This is the upright of a robot's lift: rails, ball screw and motor hang on it. Datum: foot face z = 0, rail plane y = 0 (backward positive), middle x = 0.

- Two size 15 rails, 480 mm long, at x = ±40; M4 screws every 60 mm from z = 104 to 524.
- Screw axis at y = 27. Two mounts, 61 mm wide, have their backs at y = 58. Their M5 threads face backward at x = ±18, z = 150, and at x = ±24, z = 206 and 216.
- A motor of 60 mm square frame hangs on the same axis below z = 144.
- Foot plate and top plate (z = 586) have M6 clearance holes at x = ±41.5, y = 5.5 and 56.5.
- A cable chain's end: two M3 screws on the right side at y = 23, z = 288 and 296.
- The arm bends it forward with 45 N m, its carriage at up to z = 440.
- The cover around it is 137 mm wide inside.
- 100 a year.

Rails and screw must run parallel over half a metre, and the section is the same all the way. That suits a 6063 extrusion, sawn to 586 mm; milling this channel from solid would waste most of the bar.

The section is two closed boxes joined by a back wall, 104 mm wide. The 62 mm channel between them takes the motor and the screw. Front and back flanges are 11 mm thick: the rails' M4 threads go through the front ones, and the M6 threads for foot and top plates run into the ends of all four.

The extrusion leaves 1 to 2 mm to mill at the seats. Rail seats and the mounts' seat, 61.1 mm wide, are cut in one set-up, which makes them parallel. One rail lies against a milled shoulder; the other has 0.2 mm of room and is set to it.

The boxes alone have about 700,000 mm⁴. 45 N m over 440 mm tilts the carriage by 0.4 mrad, at 2 MPa.

CAD program (CadQuery, mm):

```python
"""Spine. Its rail plane is y = 35 here, not 0. The constants' heights count from the floor; the foot face, 238 above it, is the solid's z = 0."""

import cadquery as cq

PLATE_T = 4
DECK_Z = 224
DECK_TOP = DECK_Z + PLATE_T
FOOT_T = 10
FOOT_TOP = DECK_TOP + FOOT_T
SPINE_W, SPINE_FRONT, SPINE_BACK, SPINE_TOP, CHANNEL_W, SPINE_WALL, SPINE_FLANGE = 104, 33, 97, 824, 62, 4, 11
SEAT_W, SEAT_DEPTH, SEAT_STOCK = 61.1, 6, 1  # seat of bearing block and motor plate, milled with the rails' seats
RAIL_X = 40
RAIL_Y = 35
RAIL_Z = 552
RAIL_W = 15
RAIL_PITCH = 60
RAIL_HOLES = 8
SPINE_SCREWS = [(x, y) for x in (-41.5, 41.5) for y in (40.5, 91.5)]
RAIL_SCREWS = [(x, RAIL_Z + (k - (RAIL_HOLES - 1) / 2) * RAIL_PITCH) for x in (-RAIL_X, RAIL_X) for k in range(RAIL_HOLES)]
MOTOR_Z = 382
MOTOR_PLATE_T = 12
SUPPORT_Z = 439
MOUNT_X = 18
SUPPORT_SCREWS = [(x, z) for x in (-24, 24) for z in (5, 15)]
CHAIN_FIXED = (75, 530)
CHAIN_REACH = 17
CHAIN_PITCH = 8
CLEAR = {2.5: 2.9, 3: 3.4, 4: 4.5, 5: 5.5, 6: 6.6, 8: 9, 10: 11}


def block(x, y, z):
    """A box between the pairs x, y and z."""
    return cq.Workplane("XY", origin=(x[0], y[0], z[0])).box(x[1] - x[0], y[1] - y[0], z[1] - z[0], centered=False)


MOUNT_SCREWS = [(x, MOTOR_Z + MOTOR_PLATE_T / 2) for x in (-MOUNT_X, MOUNT_X)] + [(x, SUPPORT_Z + z) for x, z in SUPPORT_SCREWS]
SPINE_L, SPINE_TAP = SPINE_TOP - FOOT_TOP, 19
SEAT_Y = SPINE_BACK - SPINE_WALL
SPINE_HALF = [(SEAT_W / 2 - SEAT_STOCK, SEAT_Y - SEAT_STOCK), (SEAT_W / 2 - SEAT_STOCK, SEAT_Y - SEAT_DEPTH), (CHANNEL_W / 2, SEAT_Y - SEAT_DEPTH - SEAT_STOCK), (CHANNEL_W / 2, SPINE_FRONT),
              (SPINE_W / 2, SPINE_FRONT), (SPINE_W / 2, SPINE_BACK)]  # as extruded
SPINE_OUTLINE = SPINE_HALF + [(-x, y) for x, y in SPINE_HALF[::-1]]
SPINE_VOID = ((SPINE_W - CHANNEL_W) / 2 - 2 * SPINE_WALL, SPINE_BACK - RAIL_Y - 2 * SPINE_FLANGE, 2)
SPINE_VOIDS = [(s * (SPINE_W + CHANNEL_W) / 4, (RAIL_Y + SPINE_BACK) / 2) for s in (-1, 1)]
RAIL_SEATS = (-RAIL_X - RAIL_W / 2, RAIL_X + RAIL_W / 2 + 0.2)  # the left rail lies against its shoulder, the right one is set to it
CHAIN_SCREWS = [(CHAIN_FIXED[0] - CHAIN_REACH, CHAIN_FIXED[1] + z) for z in (-CHAIN_PITCH / 2, CHAIN_PITCH / 2)]

voids = (
    cq.Workplane("XY")
    .pushPoints(SPINE_VOIDS)
    .rect(SPINE_VOID[0], SPINE_VOID[1])
    .extrude(SPINE_L)
    .edges("|Z")
    .fillet(SPINE_VOID[2])
)
rail_holes = cq.Workplane("XZ", origin=(0, RAIL_Y, -FOOT_TOP)).pushPoints(RAIL_SCREWS).circle(4 / 2).extrude(-SPINE_FLANGE)
mount_holes = cq.Workplane("XZ", origin=(0, SPINE_BACK, -FOOT_TOP)).pushPoints(MOUNT_SCREWS).circle(CLEAR[5] / 2).extrude(SPINE_WALL)
foot_holes = cq.Workplane("XY").pushPoints(SPINE_SCREWS).circle(6 / 2).extrude(SPINE_TAP)
top_holes = foot_holes.translate((0, 0, SPINE_L - SPINE_TAP))
chain_holes = cq.Workplane("YZ", origin=(SPINE_W / 2, 0, -FOOT_TOP)).pushPoints(CHAIN_SCREWS).circle(3 / 2).extrude(-SPINE_WALL)

spine = (
    cq.Workplane("XY")
    .polyline(SPINE_OUTLINE)
    .close()
    .extrude(SPINE_L)
    .cut(voids)
    .cut(block(RAIL_SEATS, (SPINE_FRONT, RAIL_Y), (0, SPINE_L)))
    .cut(block((-SEAT_W / 2, SEAT_W / 2), (RAIL_Y, SEAT_Y), (0, SPINE_L)))
    .cut(rail_holes)
    .cut(mount_holes)
    .cut(foot_holes)
    .cut(top_holes)
    .cut(chain_holes)
)

result = spine
```
